A 24 g indoor quadcopter needs a light cover over its electronics, one per craft and 60,000 a year, that lets 2.4 GHz through and comes off by hand. From the midpoint between its two side pegs, with y to the rear and z up, the pegs are 1.1 mm thick with 1.45 mm barbs and have shoulders at x = ±21.4; the barbs begin at x = ±22.25, and a rubber ring of 1 mm bore and 0.8 mm cord sits on each peg between barb and cover; the circuit board's top is at z = 0.4 and moves on soft mounts, and the camera's plate reaches z = 2.7 in front. Duct lips of 18.3 mm radius round (±23, ±23) rise to z = 3.45, a camera case 19 mm wide stands between y = -7 and +6 and must stay open at the back, a wire aerial arches up to z = 16.5 at y = 8, and the battery wires go down at y = 23. Expect knocks against walls and furniture.

The cover carries nothing, so weight decides: PC film, vacuum formed to 0.3 mm, is tough and transparent to radio. Everything has to lift off one raised tool, so the walls lean outward on their way down.

A rounded spine falls from the camera to the tail and houses the aerial. Cheeks stand beside it, and two flat wings, each with a 0.5 mm scoop, reach out to the pegs. The sides curve round the rear ducts, about 0.7 mm clear of their lips.

After forming, the edge is trimmed 1 mm above the board so that the board can move. It rises to clear the camera's plate in front, and dips at the tail and at the two side tabs. An opening cut from the front edge back to y = 8.2 lets the camera case through and leaves its back free. The tabs are pierced at 1.5 mm, just enough for the 1.45 mm barbs, and they spring over the pegs by hand. The barbs alone don't hold them: a rubber ring, rolled over each barb after the tab, keeps the tab against its shoulder.

CAD program (FreeCAD, mm):

```python
"""Canopy. The midpoint between the pegs lies at x = 0, y = 0, z = 19.6 here."""

import math
import FreeCAD as App
import Part
from FreeCAD import Vector

MOTOR_PITCH = 46
ROTOR = MOTOR_PITCH / 2
HOLE_PITCH = 25.5  # the usual square of 65 mm flight boards
POST = HOLE_PITCH / math.sqrt(2)
PCB = 0.8
BOARD_Z = 19.2
BOARD_TOP = BOARD_Z + PCB
PLATE_Z, PLATE_T = 21.4, 0.9
PLATE_TOP = PLATE_Z + PLATE_T
PEG_Z = 19.6
SHEET = 0.3
SKIRT_Z = BOARD_TOP + 1  # the skirt ends well above the soft-mounted board
TAB_Z, TAIL_Z = 15.6, 17.8
WING_TIP, WING_Z, WING_SWEEP, WING_DROOP = 21.5, 24, 0.125, 0.17  # height at the tip, fall to the rear and outward
WING_FRONT = ((21.5, -2.6), (13.2, -4.5))
LIP_RELIEF = (16.3, 18.8)  # the wings' front lips clear the mount's plate inside the first, and reach the skirt at the second
SKIRT_R, SKIRT_LEAN, TAB_LEAN, FRONT_LEAN = 19.15, 0.13, 0.05, 0.2
TAIL_Y, TAIL_START = 26.5, 22
TAIL_LINE = [(13, 27), (16.5, 24.7), (19.5, 22.6), (22.5, 20.9), (25.5, 19.8), (29, 19.0)]
SCOOP = [(18.6, 1.2), (13, 0.3), (9.9, 5.2), (6.6, 13)]
SCOOP_DEPTH = 0.5
SPINE_ROWS = [(4.5, 38.4, 5.3, 31), (7.5, 37.6, 4.7, 31), (11, 36, 3.8, 30.4), (14.5, 33.8, 3.2, 29.4),
              (18, 30.8, 2.9, 27), (21, 27.1, 2.5, 23.8), (23.3, 23.2, 1.7, 21), (25.2, 19.2, 0.8, 18)]
CHEEK_ROWS = [(2.5, 31.4, 9.0, 26), (5.5, 32.2, 8.8, 26), (9, 32.2, 7.6, 26), (12.5, 31.3, 6.1, 25.8),
              (16, 29.5, 4.6, 24.6), (19, 26.8, 3.6, 22.8), (22, 22.4, 2.6, 20.2)]
HUMPS = ((CHEEK_ROWS, 0.8), (SPINE_ROWS, 0.7))  # with how full their sections are
OPENING, OPENING_R = [(3, 8.2), (10.2, 5.4), (10.4, 2.2), (13.1, -4.2), (13.3, -9)], 2.2
PEG_HOLE = 1.5

FORM_Z = TAB_Z - 2  # the canopy's bodies reach down to here before they are trimmed


def spline(points, **tangents):
    curve = Part.BSplineCurve()
    curve.interpolate(points, **tangents)
    return curve.toShape()


def prism(points, direction):
    """The closed polygon through the points, extruded."""
    return Part.Face(Part.makePolygon(points + points[:1])).extrude(direction)


def hump(rows, inset, fullness):
    """A rounded ridge along y: the spine or the cheeks beside it."""
    sections = []
    for k, (y, crest, half, foot) in enumerate(rows):
        before, after = rows[max(k - 1, 0)], rows[min(k + 1, len(rows) - 1)]
        crest -= inset * math.hypot(1, (after[1] - before[1]) / (after[0] - before[0]))
        half -= inset * 1.1
        low, high = foot - 0.5 * (crest - foot) - 1, crest - foot
        side = [(half * 1.12, low), (half, foot), (half * fullness, foot + 0.62 * high), (half * fullness * 0.58, foot + 0.91 * high)]
        points = [Vector(x, y, z) for x, z in [*side, (0, crest), *[(-x, z) for x, z in reversed(side)]]]
        arch = spline(points, InitialTangent=Vector(-0.1, 0, 1), FinalTangent=Vector(-0.1, 0, -1))
        base = Part.makePolygon([points[-1], Vector(-half * 1.12, y, FORM_Z + 1), Vector(half * 1.12, y, FORM_Z + 1), points[0]])
        sections.append(Part.Wire([arch, *base.Edges]))
    return Part.makeLoft(sections, True, False, False, 8)


def corner(centre, radius, start, end):
    """The arc about the centre from one unit direction to the other."""
    middle = (start + end).normalize()
    return Part.Arc(centre + start * radius, centre + middle * radius, centre + end * radius).toShape()


def skirt_outline(z, inset=0.0):
    """The canopy's outline at height z: wings, the bays for the rear ducts, and the tail."""
    drop = WING_Z - z
    tip, radius = WING_TIP + TAB_LEAN * drop - inset, SKIRT_R - SKIRT_LEAN * drop + inset
    (x0, y0), (x1, y1) = WING_FRONT
    slope = (y1 - y0) / (x1 - x0)
    front = lambda x: y0 + slope * (x - x0) - FRONT_LEAN * drop + inset
    waist = Vector(ROTOR - radius / math.sqrt(2), ROTOR - radius / math.sqrt(2), z)
    tail = Vector(ROTOR - math.sqrt(radius ** 2 - (ROTOR - TAIL_START) ** 2), TAIL_START, z)

    # the wing tip's rounded corners, at the front and at the bay
    r = 0.9 - inset
    outward = Vector(1, 0, 0)
    forward = Vector(slope, -1, 0).normalize()
    front_centre = Vector(tip - r, front(tip - r) + r * math.hypot(1, slope), z)
    bay_centre = Vector(tip - r, ROTOR - math.sqrt((radius + r) ** 2 - (ROTOR - tip + r) ** 2), z)
    to_rotor = (Vector(ROTOR, ROTOR, z) - bay_centre).normalize()

    right = [
        Part.LineSegment(Vector(9, front(9), z), front_centre + forward * r).toShape(),
        corner(front_centre, r, forward, outward),
        Part.LineSegment(front_centre + outward * r, bay_centre + outward * r).toShape(),
        corner(bay_centre, r, outward, to_rotor),
        Part.Arc(bay_centre + to_rotor * r, waist, tail).toShape(),
    ]
    left = [edge.mirror(Vector(0, 0, 0), Vector(1, 0, 0)) for edge in reversed(right)]
    middle = Part.LineSegment(Vector(-9, front(9), z), Vector(9, front(9), z)).toShape()
    end = TAIL_Y + SKIRT_LEAN * drop - inset
    back = spline([tail, Vector(0.5 * tail.x, end - 1, z), Vector(0, end, z), Vector(-0.5 * tail.x, end - 1, z), Vector(-tail.x, tail.y, z)],
                  InitialTangent=Vector(-0.05, 1, 0), FinalTangent=Vector(-0.05, -1, 0))
    return Part.Wire([middle, *right, back, *left])


def wing_normal(side):
    return Vector(side * WING_DROOP, WING_SWEEP, 1).normalize()


def scoop(inset):
    """The shallow step along the back of the left wing; it runs out toward the tip."""
    normal = wing_normal(1)
    sections = []
    for lift, spread in ((-SCOOP_DEPTH, 0.45), (SCOOP_DEPTH, -0.45)):
        out, run_out = spread - inset * 0.4, SCOOP[0][0] - 2.5 * spread + inset * 0.2
        corners = [(run_out, SCOOP[0][1] + out), *[(x + out, y + out) for x, y in SCOOP[1:]], (SCOOP[-1][0] + 4, 16), (run_out, 9)]
        points = [Vector(x, y, WING_Z - WING_SWEEP * y - WING_DROOP * (x - WING_TIP)) + normal * (lift - inset) for x, y in corners]
        sections.append(Part.makePolygon(points + points[:1]))
    return Part.makeLoft(sections, True, True)


def canopy_body(inset):
    """The solid under the canopy's outer skin, or with an inset under its inner skin."""
    deck = Part.makeLoft([skirt_outline(z, inset) for z in (FORM_Z - inset, 29)], True, True)
    for side in (1, -1):
        normal = wing_normal(side)
        above = Part.makeCylinder(80, 20, Vector(side * WING_TIP, 0, WING_Z) - normal * inset, normal)
        deck = deck.cut(above)
    points = [Vector(-WING_TIP, y, z - 1.15 * inset) for y, z in TAIL_LINE]
    line = spline(points)
    top = Part.makePolygon([points[-1], Vector(-WING_TIP, TAIL_LINE[-1][0], 30), Vector(-WING_TIP, TAIL_LINE[0][0], 30), points[0]])
    deck = deck.cut(Part.Face(Part.Wire([line, *top.Edges])).extrude(Vector(2 * WING_TIP, 0, 0)))
    step = scoop(inset)
    deck = deck.cut(step).cut(step.mirror(Vector(0, 0, 0), Vector(1, 0, 0)))
    for rows, fullness in HUMPS:
        deck = deck.fuse(hump(rows, inset, fullness)).removeSplitter()
    return deck


def below_trim():
    """All that lies under the canopy's lower edge: it dips at the tabs and at the tail, and rises over the mount's plate."""
    profile = [(-40, 0), (40, 0), (40, TAB_Z), (WING_TIP - 0.4, TAB_Z), (WING_TIP - 2.2, SKIRT_Z), (2.2 - WING_TIP, SKIRT_Z),
               (0.4 - WING_TIP, TAB_Z), (-40, TAB_Z)]
    below = prism([Vector(x, -45, z) for x, z in profile], Vector(0, 90, 0))
    tail = [(POST + 1.5, SKIRT_Z), (TAIL_START + 1.5, TAIL_Z), (45, TAIL_Z), (45, SKIRT_Z)]
    below = below.cut(prism([Vector(-40, y, z) for y, z in tail], Vector(80, 0, 0)))
    lip = [(-LIP_RELIEF[1], SKIRT_Z), (LIP_RELIEF[1], SKIRT_Z), (LIP_RELIEF[0], PLATE_TOP + 0.2), (-LIP_RELIEF[0], PLATE_TOP + 0.2)]
    return below.fuse(prism([Vector(x, 0, z) for x, z in lip], Vector(0, -POST, 0))).removeSplitter()


def opening():
    height = 45
    outline = [(-x, y) for x, y in OPENING[::-1]] + OPENING
    body = prism([Vector(x, y, 0) for x, y in outline], Vector(0, 0, height))
    uprights = [e for e in body.Edges if e.Length > height - 0.1 and e.CenterOfMass.y > OPENING[-1][1] + 0.1]
    return body.makeFillet(OPENING_R, uprights)


def make_canopy():
    canopy = canopy_body(0).cut(canopy_body(SHEET))
    canopy = canopy.cut(below_trim())
    canopy = canopy.cut(opening())
    for side in (1, -1):
        canopy = canopy.cut(Part.makeCylinder(PEG_HOLE / 2, 2, Vector(side * WING_TIP - 1, 0, PEG_Z), Vector(1, 0, 0)))
    return canopy.removeSplitter()


result = make_canopy()
Part.show(result)
```
